This piece joins a servo motor to the end of a linear slide and keeps it in line with the screw. Take x from the middle and z from the bed; the screw's axis is at z = 44.

Motor side: flange 60 square, pilot 50 diameter, 3 high, and four M4 on a 70 circle at 45 degrees; the screws reach 7.5 past its flange. Slide side: a bearing housing with a 39.96 spigot, 3 long, on the axis, and M5 threads at (±15, 16.5); the base, 85 wide with walls up to z = 55, has M5 threads at (±36.5, 46.5). A 29 mm coupling and a socket spanner go through the middle. A 3 mm sensor lead passes at (39.5, 6) and must come out sideways.

There is room for 12 mm between motor and base. A cover 60 wide, with its top at z = 74, butts against it; a tool plate passes at z = 76. Only the base may touch the bed. The housing can push on it toward the motor with 3.3 kN. 500 a year.

Two bores have to be coaxial, or the coupling runs bent. That calls for machining whatever the blank, so I mill it from 6061-T6 plate and bore both in one setting, then anodise it.

The thickness is 10. The motor's recess takes 3.5 of it, and the 40 bore goes right through for spigot, coupling and spanner. The M4 threads run through the full plate.

The lower two M5 heads lie under the motor's flange, so they must be sunk; all four sit in counterbores 5.5 deep. The lower pair, 30 apart, just clears the pilot: about 1 mm of plate remains between them.

The plate is 85 wide up to z = 55, then 62 wide up to z = 75. That closes the cover's end and stays 1 under the tool plate. The lower edge ends at z = 0.5, clear of the bed. A 4 mm notch, open to the side, lets the sensor's lead out without taking the plate off.

CAD program (build123d, mm):

```python
"""Motor plate."""

import math
from build123d import *

WIDTH = 85
LEAD_IN = 0.5  # chamfer at the mouth of each bore
CLEAR = {2: 2.4, 2.5: 2.9, 3: 3.4, 4: 4.5, 5: 5.5}
COUNTERBORE = {4: 8, 5: 9.5}
GUIDE_H = 16  # rail and block together
SEAT_Z = 8  # rail seat
BLOCK_Z = SEAT_Z + GUIDE_H
AXIS_Z = BLOCK_Z + 20
WALL_Z = 55
COVER_Z = 74
MOTOR_PLATE_T = 10
SHOULDER_R = 3
MOTOR_PLATE_TOP_W, MOTOR_PLATE_FLAT = 62, 48
MOTOR_PLATE_Z = COVER_Z + 1
PLATE_SINK = 5.5  # counterbores of the motor plate
PLATE_LIFT = 0.5  # the plate ends above the base's underside, so that only the base bears on the machine
SLOT_LIP = 1.3
LEAD_Z, LEAD_GROOVE = 6, (2.7, 4.6, 4.7)  # groove in the base's side: mouth, room, depth; the mouth is narrower than the sensor's lead, and keeps it in
BEAD_SCREW = (36.5, 46.5)  # plate screws into the base
COVER_EDGE_R = 2
COVER_SLOPE = 15
SPIGOT_D = 40
HOUSING_END_SCREW = (15, 16.5)
LEAD_NOTCH_W = 4
LEAD_X = WIDTH / 2 - (SLOT_LIP + LEAD_GROOVE[2]) / 2
MOTOR_PILOT_D = 50
MOTOR_PILOT_L = 3
MOTOR_PCD = 70
MOTOR_RECESS = MOTOR_PILOT_L + 0.5
Y = Vector(0, 1, 0)
SLOPE = math.tan(math.radians(COVER_SLOPE))


def pair(x, *rest):
    return [(-x, *rest), (x, *rest)]


def square(pcd):
    """Four holes at 45 degrees on a bolt circle."""
    a = pcd / 2 * math.cos(math.radians(45))
    return pair(a, -a) + pair(a, a)


MOTOR_SCREWS = [(x, AXIS_Z + z) for x, z in square(MOTOR_PCD)]
MOTOR_PLATE_SCREWS = pair(*BEAD_SCREW) + pair(*HOUSING_END_SCREW)


def across(y):
    """The plane of a cross-section: its x is the module's x, its y the module's z."""
    return Plane.XZ.offset(-y)


def at_y(y, spots):
    return [(x, y, z) for x, z in spots]


def facing(way, points):
    """Places on a face that looks this way, for holes and screws."""
    return [Location(Plane(origin=point, z_dir=way)) for point in points]


def mirrored(half):
    return half + [(-x, z, r) for x, z, r in reversed(half)]


def outline(corners, plane=Plane.XY):
    with BuildSketch(plane) as shape:
        Polygon(*[corner[:2] for corner in corners], align=None)
        for u, v, radius in corners:
            if radius:
                fillet(shape.vertices().sort_by_distance((u, v, 0))[0], radius)
    return shape.sketch


def turned(points):
    """Half the section of a round piece about z, from (diameter, z)."""
    return outline([(d / 2, z, 0) for d, z in points], Plane.XZ)


def seat(d, depth):
    """The room of a bore with its lead-in, below z = 0."""
    with BuildPart() as room:
        revolve(turned([(0, 0), (d + 2 * LEAD_IN, 0), (d, -LEAD_IN), (d, -depth), (0, -depth)]), Axis.Z)
    return room.part


def plate_shoulder(top_w):
    return [(WIDTH / 2, PLATE_LIFT, 1), (WIDTH / 2, WALL_Z, SHOULDER_R), (top_w / 2, WALL_Z, SHOULDER_R)]


def motor_plate_outline():
    drop = (MOTOR_PLATE_TOP_W - MOTOR_PLATE_FLAT) / 2 * SLOPE
    return mirrored([*plate_shoulder(MOTOR_PLATE_TOP_W), (MOTOR_PLATE_TOP_W / 2, MOTOR_PLATE_Z - drop, COVER_EDGE_R),
                     (MOTOR_PLATE_FLAT / 2, MOTOR_PLATE_Z, COVER_EDGE_R)])


with BuildPart() as plate:
    extrude(outline(motor_plate_outline(), across(0)), MOTOR_PLATE_T, dir=Y)
    with Locations(*facing(-Y, [(0, 0, AXIS_Z)])):  # 60 frame servo face: pilot 50 H7, M4 on a 70 circle
        add(seat(MOTOR_PILOT_D, MOTOR_RECESS), mode=Mode.SUBTRACT)
    with Locations(*facing(Y, [(0, MOTOR_PLATE_T, AXIS_Z)])):
        add(seat(SPIGOT_D, MOTOR_PLATE_T), mode=Mode.SUBTRACT)
    with Locations(*facing(-Y, at_y(0, MOTOR_SCREWS))):
        Hole(4 / 2)
    with Locations(*facing(-Y, at_y(0, MOTOR_PLATE_SCREWS))):
        CounterBoreHole(CLEAR[5] / 2, COUNTERBORE[5] / 2, PLATE_SINK)
    with BuildSketch(across(0)):
        with Locations((WIDTH / 2, LEAD_Z)):
            SlotCenterToCenter(WIDTH - 2 * LEAD_X, LEAD_NOTCH_W)
    extrude(amount=MOTOR_PLATE_T, dir=Y, mode=Mode.SUBTRACT)

result = plate.part
```
